We need a post that carries a spring clip for a chromatography column, 12 mm off the rear face of a steel panel. Take that rear face as datum. The panel is 3 mm thick and may have one round hole per post; nothing may stand proud of its front.

The clip has a flat base 0.25 mm thick and 7.6 mm wide, with a 2.2 mm hole. An M2 x 4 socket screw holds it from above. Pressing a column in, or pulling it out, loads each post with up to 12.5 N along its axis. The post must not turn while the screw is tightened, and it is never removed. It lives indoors and is wiped with ethanol. Quantity: 4,000 a year.

The post must resist turning and sit flush in front, with no access needed there. A knurled spigot pressed into the panel does both. It is 4.06 mm across for a 4 mm hole and 3 mm long, the panel's thickness, with a 0.3 mm chamfer to start it.

The body is 4.8 mm across and 12 mm high. Its shoulder rests on the panel and takes the push of the column; the press fit takes the pull.

The M2 thread is 5 mm deep with 2.1 mm of run-out below. The screw enters 3.75 mm, so it never bottoms. About 1.4 mm of wall is left round the thread.

All of this is round and on one axis, so it is turned from free-cutting steel bar and tapped, then painted against rust.

The model, in FreeCAD:

```python
"""Small standoff."""

import FreeCAD as App
import Part
from FreeCAD import Vector

SHEET = 3
POST_H = 12
SMALL_POST_D = 4.8
POST_PIN = 4.06
POST_THREAD = 5
RUNOUT = 2.1
CLIP_SCREW, CLIP_PITCH = 2, 0.4  # M2
EDGE = 0.3

d = SMALL_POST_D

pin = Part.makeCylinder(POST_PIN / 2, SHEET, Vector(0, 0, -SHEET))
pin = pin.makeChamfer(EDGE, [e for e in pin.Edges if abs(e.CenterOfMass.z + SHEET) < 0.001])
post = Part.makeCylinder(d / 2, POST_H).fuse(pin)

down = Vector(0, 0, -1)
top = Vector(0, 0, POST_H)
thread = Part.makeCylinder(CLIP_SCREW / 2, POST_THREAD, top, down)
core = Part.makeCylinder((CLIP_SCREW - CLIP_PITCH) / 2, POST_THREAD + RUNOUT, top, down)
post = post.cut(thread.fuse(core)).removeSplitter()

result = post
Part.show(result)
```
